- A link that pulls a toy robot's legs upright as its roof rises, and holds them there.
- Lower end: between two knee lugs whose inner faces stand 17.2 mm apart. Two headed steel pins, Ø2 × 5.5 with knurled points, enter from outside, with their heads seated 11 mm from the middle. They turn in the lugs and must be fixed in the link.
- Upper end: a through pin, Ø2, which turns, between two hubs 4.6 mm apart.
- Distance between the axes: 69.1 mm.
- Obstacles: with the robot upright, the edge of the base comes within 2.0 mm below the line of the axes, 7.3 mm from the knee. The lift's gearbox stands up to 2.9 mm above that line, 10 to 33 mm from the knee, and the front edge of the rear body 1.7 mm above it, 39 mm from the knee.
- Force along that line: 23 N, pull or push.
- Greased joints, indoor use, 200,000 a year.

No straight bar can pass, however slim: the gearbox and the rear body stand across the line. With half its 5.2 mm width below the line it would also cut 0.6 mm into the edge of the base. The link therefore arches over all three. The arch rises about 17 mm above the line, more than these three alone need.

The arch turns a plain pull into bending: 23 N × 17.4 mm = 400 N mm. On a straight section 5.2 mm deep and 4 mm thick that is 400 / 18 = 22 MPa. The tight bend above the knee has a radius of only 1.4 mm on its inside, which raises the stress there about 1.9 times, to 42 MPa. Glass-filled nylon, with a strength of about 100 MPa when moist, bears this. The arch gives about 0.9 mm under the full force. The nylon also holds a pressed pin better than a softer plastic.

The 4 mm thickness follows from the 4.6 mm gap at the upper end, where the eye has a 2.1 mm hole with a lead-in on both sides. At the knee, round bosses widen the link to 16.6 mm. Their 1.98 mm holes grip each pin over 2.5 mm. A round crossbar, 22 mm wide, stands near the knee. The link is symmetric, so the mould parts in its middle plane.

The model, in CadQuery:

```python
"""Stay. Pulls the legs up as the roof rises; drawn along y from the knee's axis, with its arch toward +z."""

import math
import cadquery as cq

DRAFT = 1
RIB_DRAFT = 0.6
LEAD_IN = 0.4
SHORT_PIN = 5.5
CLOSE_RUN = 2.1
STIFF_GRIP = 1.98
EYE = 5.4  # across an eye round a pin
ROOF_PIN = (-47, 60)  # upper axis, as (y, z) in the toy when it is a car; only its distance from the knee counts here
KNEE = (-106, 24)  # lower axis, likewise
STAY_W, STAY_T, STAY_PATH = 5.2, 4, [(8, 6, 8), (10, 17.4, 4), (25, 17, 20), (46, 10, 40)]  # along and above the line of its pins
STAY_BAR, STAY_BAR_D, STAY_BAR_W, KNEE_X = (9.8, 16.2), 4, 22, (8.6, 11)


def side(x):
    """The plane across the toy at x; sketches on it are (y, z)."""
    return cq.Workplane("YZ", origin=(x, 0, 0))


def outline(plane, corners):
    """A closed wire through corners (u, v, radius), from a sharp first corner."""
    spots = [complex(u, v) for u, v, _ in corners]
    wire = plane.moveTo(*corners[0][:2])
    for k, (u, v, radius) in enumerate(corners[1:], 1):
        if not radius:
            wire = wire.lineTo(u, v)
            continue
        spot = spots[k]
        back, ahead = spots[k - 1] - spot, spots[(k + 1) % len(spots)] - spot
        back, ahead = back / abs(back), ahead / abs(ahead)
        half = math.acos((back.conjugate() * ahead).real) / 2
        reach = radius / math.tan(half)
        start, end = spot + back * reach, spot + ahead * reach
        middle = spot + (back + ahead) * reach / (2 + 2 * math.sin(half))
        wire = wire.lineTo(start.real, start.imag).threePointArc((middle.real, middle.imag), (end.real, end.imag))
    return wire.close()


def band(path, width):
    """The outline of a strip along a path of corners (u, v, radius)."""
    spots = [complex(*corner[:2]) for corner in path]
    steps = [(b - a) / abs(b - a) for a, b in zip(spots, spots[1:])]
    edges = {1: [], -1: []}
    for corner, spot, before, after in zip(path, spots, steps[:1] + steps, steps + steps[-1:]):
        turn = after / before
        for hand, edge in edges.items():
            moved = spot + 0.5j * hand * width * (before + after) / (1 + turn.real)
            edge.append((moved.real, moved.imag, corner[2] - hand * math.copysign(width / 2, turn.imag) if corner[2:] else 0))
    return edges[1] + edges[-1][::-1]


STAY_L = math.dist(KNEE, ROOF_PIN)

eyes = side(-STAY_T / 2).pushPoints([(0, 0), (STAY_L, 0)]).circle(EYE / 2).extrude(STAY_T)
stay = (
    outline(side(-STAY_T / 2), band([(0, 0), *STAY_PATH, (STAY_L, 0)], STAY_W))
    .extrude(STAY_T)
    .union(eyes)
    .faces(">X")
    .workplane(origin=(0, STAY_L, 0))
    .hole(CLOSE_RUN)
    .edges("%CIRCLE")
    .edges(cq.selectors.RadiusNthSelector(0))
    .chamfer(LEAD_IN)
)

knee_end = KNEE_X[0] - 0.3
knee = (
    side(STAY_T / 2)
    .circle((EYE - 0.2) / 2)
    .extrude(knee_end - STAY_T / 2, taper=RIB_DRAFT)
    .faces(">X")
    .workplane(origin=(0, 0, 0))
    .hole(STIFF_GRIP, knee_end - (KNEE_X[1] - SHORT_PIN - 0.2))
)
bar = side(0).moveTo(*STAY_BAR).circle(STAY_BAR_D / 2).extrude(STAY_BAR_W / 2, taper=DRAFT)

for boss in (knee, bar):
    stay = stay.union(boss).union(boss.mirror("YZ"))

result = stay
```
